The tune of a music box is stored on this tube, which turns once in about 16 s and plucks an 18-tooth steel comb; 200,000 are needed a year, at a low price. From the middle of its length, the teeth stand at ±0.5 to ±8.5 mm, 1 mm apart and 0.6 mm wide, with tips 6.86 mm from the axis; each must be lifted about 0.5 mm, pushing back with up to 0.5 N, and let go cleanly, 39 times a turn by a given table of 24 beats with a pause at the end. Caps seat on both ends at ±10.5 mm, each with a groove 1.2 mm deep between radii of 6.115 and 6.475 mm, and one drives the tube by a key 1.8 mm wide and 1 mm long. Seen from the keyed end, the tube turns anticlockwise, and the table's first tooth is the nearest.

Pressing 39 separate pins into a solid drum would cost too much, so the pins are part of the sheet. Soft DC01 steel, 0.35 mm thick, is lanced and blanked flat, wrapped round a mandrel, tumbled and nickel plated. The tube is 13 mm across and 21 mm long. The caps' grooves close it slightly, so its 0.2 mm seam needs no weld.

Each pin is a tab 0.55 mm wide and 0.75 mm long, turned up by 60 degrees. Its tip reaches a radius of 7.04 mm, 0.18 mm past the teeth. It leans back, so the tooth falls clear in one step. At 0.5 N and 0.54 mm of height it sees 0.27 / 0.011 = 25 MPa, little for soft steel.

A beat is 15 degrees. The seam lies in the pause, 22.5 degrees from the nearest pins. At one end a notch 2 mm wide and 1.2 mm deep takes the key.

The model, in CadQuery:

```python
"""Drum shell."""

import cadquery as cq

DRUM_R, DRUM_L, SHELL_T, SEAM = 6.5, 21, 0.35, 0.2
PIN_W, PIN_L, PIN_RISE = 0.55, 0.75, 60  # lanced, not extruded; they lean back, so a tooth drops clear of their ends
ROW_R = DRUM_R - 0.02  # the metal under each row of pins stays flat
KEY_W = 2
RIM_L = 1.2
BEATS = 24
TUNE = [(0, 0.348, [18]), (2, 0.361, [9, 15, 20]), (4, 0.372, [3]), (6, 0.38, [10]), (7, 0.365, [4, 12, 21]),
        (7, 0.325, [0, 6, 16]), (9, 0.267, [11, 19]), (11, 0.287, [0, 6, 16]), (11, 0.273, [4, 13, 21]), (12, 0.275, [10, 20]),
        (14, 0.294, [1, 7, 12]), (16, 0.314, [11, 19]), (18, 0.335, [9, 20]), (19, 0.337, [5, 13, 21]), (19, 0.318, [8, 17]),
        (21, 0.337, [3, 18]), (23, 0.358, [2, 15]), (24, 0.357, [14])]  # a tooth has five beats or more to die away, and no damper
PAUSE = 1.5  # beats from the seam to the first note
TRACK = 1
TRACKS = [((len(TUNE) - 1) / 2 - i) * TRACK for i in range(len(TUNE))]

pins = [cq.Location((0, 0, 0), (0, 0, 1), -(beat + PAUSE) * 360 / BEATS)
        * cq.Location((ROW_R - SHELL_T / 2, PIN_L / 2, y))
        for y, (_, _, beats) in zip(TRACKS, TUNE) for beat in beats]

shell = (
    cq.Workplane("XY")
    .workplane(offset=-DRUM_L / 2)
    .circle(DRUM_R)
    .circle(DRUM_R - SHELL_T)
    .extrude(DRUM_L)
    .cut(cq.Workplane("XY").box(DRUM_R, SEAM, DRUM_L).translate((DRUM_R, 0, 0)))
)

# notch for the wheel cap's key
notch = cq.Workplane("XY").box(DRUM_R, KEY_W, RIM_L).translate((DRUM_R, 0, (DRUM_L - RIM_L) / 2))
shell = shell.cut(notch)

# each pin is a tab, turned up from its slot
slot = cq.Workplane("XY").box(2 * SHELL_T, PIN_L, PIN_W).translate((0, -PIN_L / 2, 0)).val()
tab = (
    cq.Workplane("XY")
    .box(SHELL_T, PIN_L, PIN_W)
    .translate((0, -PIN_L / 2, 0))
    .rotate((0, 0, 0), (0, 0, 1), PIN_RISE)
    .val()
)
places = cq.Workplane("XY").pushPoints(pins)
shell = shell.cut(places.eachpoint(lambda loc: slot.moved(loc)))
shell = shell.union(places.eachpoint(lambda loc: tab.moved(loc)))

result = shell
```
